This is the upper housing of a hand-cranked yarn winder. It closes the gear room and holds down two journals. Datum: the post's axis at the split with the base; z up, crank toward −y.

The base is 100 × 116 mm, from y −79 to 37, with 23 mm corners. Its inner floor is at z −5.5. Four 2.9 mm screws come up through it at x ±25, y −69.5 and 27.5; two opposite holes have 6.2 mm locating sockets.

A 50 mm drive wheel turns about the y axis between y −3.7 and −10.5. Its 10 mm hub runs back to y −21, and its shoulder at y −10.5 needs an end stop. The crank's 10 mm journal lies from y −67 to −80. Hand load on the crank is up to 25 N.

A pinion 14.7 mm across turns on the post and drives a head that sweeps just above z 28.5. Greased gears, dry rooms, 100,000 a year.

The wheel reaches z 24.9 and the head passes at 28.5, so the roof has to fit between them. A local tower, 27.5 mm high with a 2 mm roof, leaves 0.6 mm over the wheel and 1 mm under the head. The rest of the lid is only 9 mm high. A 16 mm hole lets the pinion through with 0.65 mm all round.

ABS moulded in 2 mm walls, which reach 2.8 mm on the tower's slopes, suits a shell of this size. It draws straight, because the bearings are only upper halves: a block behind the wheel, whose front face stands 0.25 mm from the hub's shoulder at the seam, and by its draft 0.18 mm at the shoulder's top, and takes its thrust, and a rib at the crank's journal.

Four bosses run down to the base's floor, so the screws clamp solid plastic and the top shows no heads. Two of them enter the sockets and locate the cover. Fifteen fine ribs on each side give the fingers a hold.

The model, in FreeCAD:

```python
"""Cover."""

import math

import FreeCAD as App
import Part
from FreeCAD import Vector

WALL, RIB, DRAFT, RIB_DRAFT = 2, 1.5, 1.5, 0.6
PLAY = 0.2  # unit for running fits: 1.5 times this on the bearings' diameter, 1.25 times along the axis; all gears and bearings are greased
SMALL_PILOT = 2.2
SMALL_BOSS = 6.5
WIDTH, LENGTH, CORNER, SIDE_R, FRONT = 100, 116, 23, 550, -79
MIDDLE = FRONT + LENGTH / 2
COVER_H, COVER_EDGE = 9, 4.5
TOWER_FOOT, TOWER_TOP = (37, -10, -39), (24, 0, -22.5)  # radius, centre y, y of the flat front
TOWER_H, TOWER_HOLE = 27.5, 16
GRIP_RIBS, GRIP_PITCH, GRIP_H = 15, 2.5, 5
TRAY_H = 7.5
SCREW_SPAN = (50, 97)  # four housing screws from below
DRIVE_WEB = (7, 9.5)
DRIVE_SHOULDER = 10.5
DRIVE_END = 21
BEARING_W = 16
BEARING_END = -20
FRONT_BEARING = -72
JOURNAL_D = 10
JOURNAL_L = 13

Z_AXIS = Vector(0, 0, 1)


def core_pin(d, depth):
    """A moulded hole, up from z = 0, that narrows to d."""
    return Part.makeCone(d / 2 + depth * math.tan(math.radians(RIB_DRAFT)), d / 2, depth)


def arc(radius, x, y, z, start, end):
    """A level arc, counterclockwise between two angles in degrees."""
    return Part.makeCircle(radius, Vector(x, y, z), Z_AXIS, start, end)


def top_face(shape):
    return max(shape.Faces, key=lambda face: face.CenterOfMass.z)


def plan(inset, z):
    """The housing from above, so far inside its outline: straight ends, slightly bowed sides and round corners."""
    side_x = SIDE_R - WIDTH / 2
    side_r, corner_r = SIDE_R - inset, CORNER - inset
    y = LENGTH / 2 - CORNER
    x = math.sqrt((SIDE_R - CORNER) ** 2 - y**2) - side_x
    bow = math.degrees(math.asin(y / (SIDE_R - CORNER)))
    back, front = MIDDLE + LENGTH / 2 - inset, MIDDLE - LENGTH / 2 + inset
    return Part.Wire([
        arc(side_r, -side_x, MIDDLE, z, -bow, bow),
        arc(corner_r, x, MIDDLE + y, z, bow, 90),
        Part.makeLine(Vector(x, back, z), Vector(-x, back, z)),
        arc(corner_r, -x, MIDDLE + y, z, 90, 180 - bow),
        arc(side_r, side_x, MIDDLE, z, 180 - bow, 180 + bow),
        arc(corner_r, -x, MIDDLE - y, z, 180 + bow, 270),
        Part.makeLine(Vector(-x, front, z), Vector(x, front, z)),
        arc(corner_r, x, MIDDLE - y, z, 270, 360 - bow),
    ])


def pan(inset, height, edge):
    """The plan, carried up from the seam to a rounded edge."""
    top_inset = inset + height * math.tan(math.radians(DRAFT))
    body = Part.makeLoft([plan(inset, 0), plan(top_inset, height)], True, True)
    return body.makeFillet(edge, top_face(body).Edges)


def bearing_block(front, height):
    """Half of the drive gear's bearing, from the seam up; its hollow holds grease"""

    def rectangle(width, length, z):
        x, y, middle = width / 2, length / 2, (front + BEARING_END) / 2
        return Part.makePolygon([
            Vector(-x, middle - y, z),
            Vector(x, middle - y, z),
            Vector(x, middle + y, z),
            Vector(-x, middle + y, z),
            Vector(-x, middle - y, z),
        ])

    def block(wall, taper):
        width, length = BEARING_W - 3 * wall, front - BEARING_END - 2 * wall
        growth = -2 * height * math.tan(math.radians(taper))
        return Part.makeLoft(
            [rectangle(width, length, 0), rectangle(width + growth, length + growth, height)],
            True,
            True,
        )

    return block(0, -RIB_DRAFT).cut(block(1.8, RIB_DRAFT))


def hanging_rib(width, length, height, position):
    """A rib, down from the middle of its upper face, that narrows by its draft."""
    x, y = width / 2, length / 2
    draft = height * math.tan(math.radians(RIB_DRAFT))
    wedge = Part.makeWedge(
        -x, 0, -y, draft - y, draft - x,
        x, height, y, y - draft, x - draft,
    )
    return wedge.rotated(Vector(0, 0, 0), Vector(1, 0, 0), -90).translated(position)


def shaft_bores():
    """The bearings of the drive gear's hub and of the crank, half in the base and half in the cover"""
    bores = []
    for start, end in ((-DRIVE_WEB[1], -DRIVE_END), (FRONT + JOURNAL_L, FRONT - 1)):
        bores.append(
            Part.makeCylinder(
                JOURNAL_D / 2 + 0.75 * PLAY, start - end, Vector(0, start, 0), Vector(0, -1, 0)
            )
        )
    return bores


def tower_section(radius, centre, flat, inset, z):
    """A circle with a flat front and round corners beside it."""
    outer_r, corner_r = radius - inset, 0.55 * radius - inset
    front = flat + inset
    y = front + corner_r
    x = math.sqrt((outer_r - corner_r) ** 2 - (y - centre) ** 2)
    angle = math.degrees(math.atan2(y - centre, x))
    return Part.Wire([
        arc(outer_r, 0, centre, z, angle, 180 - angle),
        arc(corner_r, -x, y, z, 180 - angle, 270),
        Part.makeLine(Vector(-x, front, z), Vector(x, front, z)),
        arc(corner_r, x, y, z, -90, angle),
    ])


def cover_form(inset):
    """Lid and tower: the cover's outside, or the same form so far inside it."""
    sections = []
    for (radius, centre, flat), z in ((TOWER_FOOT, COVER_H), (TOWER_TOP, TOWER_H)):
        sections.append(tower_section(radius, centre, flat, inset, z - inset))
    tower = Part.makeLoft(sections, True, True)

    deck_z = COVER_H - inset
    body = pan(inset, deck_z, COVER_EDGE - inset).fuse(tower)
    body = body.makeFillet(2.5 - inset, top_face(body).Edges)
    deck = min(body.Faces, key=lambda face: abs(face.CenterOfMass.z - deck_z))
    foot = min(deck.Wires, key=lambda wire: wire.BoundBox.XLength)
    return body.makeFillet(3 + inset, foot.Edges)


ribs = bearing_block(-DRIVE_SHOULDER - 1.25 * PLAY, TOWER_H)  # its front takes the drive gear's thrust
rib_length = BEARING_END - TOWER_FOOT[2]
ribs = ribs.fuse(
    hanging_rib(
        RIB,
        rib_length,
        TOWER_H - COVER_H + WALL,
        Vector(0, BEARING_END + 1 - rib_length / 2, TOWER_H),
    )
)
ribs = ribs.fuse(hanging_rib(BEARING_W, RIB, COVER_H, Vector(0, FRONT_BEARING, COVER_H)))
ribs = ribs.common(cover_form(WALL / 2))

cover = cover_form(0)
spread = math.degrees(GRIP_PITCH * (GRIP_RIBS - 1) / SIDE_R)
grip = Part.makeCone(0.9, 0.3, GRIP_H, Vector(SIDE_R - 0.35, 0, 0))
grips = []
for side, facing in ((-1, 0), (1, 180)):  # fine ribs on both sides
    centre = Vector(side * (SIDE_R - WIDTH / 2), MIDDLE, 0)
    for i in range(GRIP_RIBS):
        angle = facing - spread / 2 + i * spread / (GRIP_RIBS - 1)
        grips.append(grip.rotated(Vector(0, 0, 0), Z_AXIS, angle).translated(centre))
cover = cover.multiFuse(grips)
cover = cover.cut(cover_form(WALL)).fuse(ribs)

boss_h = TRAY_H + COVER_H - 2 * WALL
boss = Part.makeCone(SMALL_BOSS / 2 - PLAY, SMALL_BOSS / 2, boss_h + 0.5)
pilot = core_pin(SMALL_PILOT, boss_h)
screws = [
    Vector(x * SCREW_SPAN[0] / 2, MIDDLE + y * SCREW_SPAN[1] / 2, WALL - TRAY_H)
    for x in (-1, 1)
    for y in (-1, 1)
]
cover = cover.multiFuse([boss.translated(screw) for screw in screws])
for screw in screws:
    cover = cover.cut(pilot.translated(screw))

cover = cover.cut(Part.makeCylinder(TOWER_HOLE / 2, WALL, Vector(0, 0, TOWER_H - WALL)))
for bore in shaft_bores():
    cover = cover.cut(bore)

result = cover.removeSplitter()
Part.show(result)
```
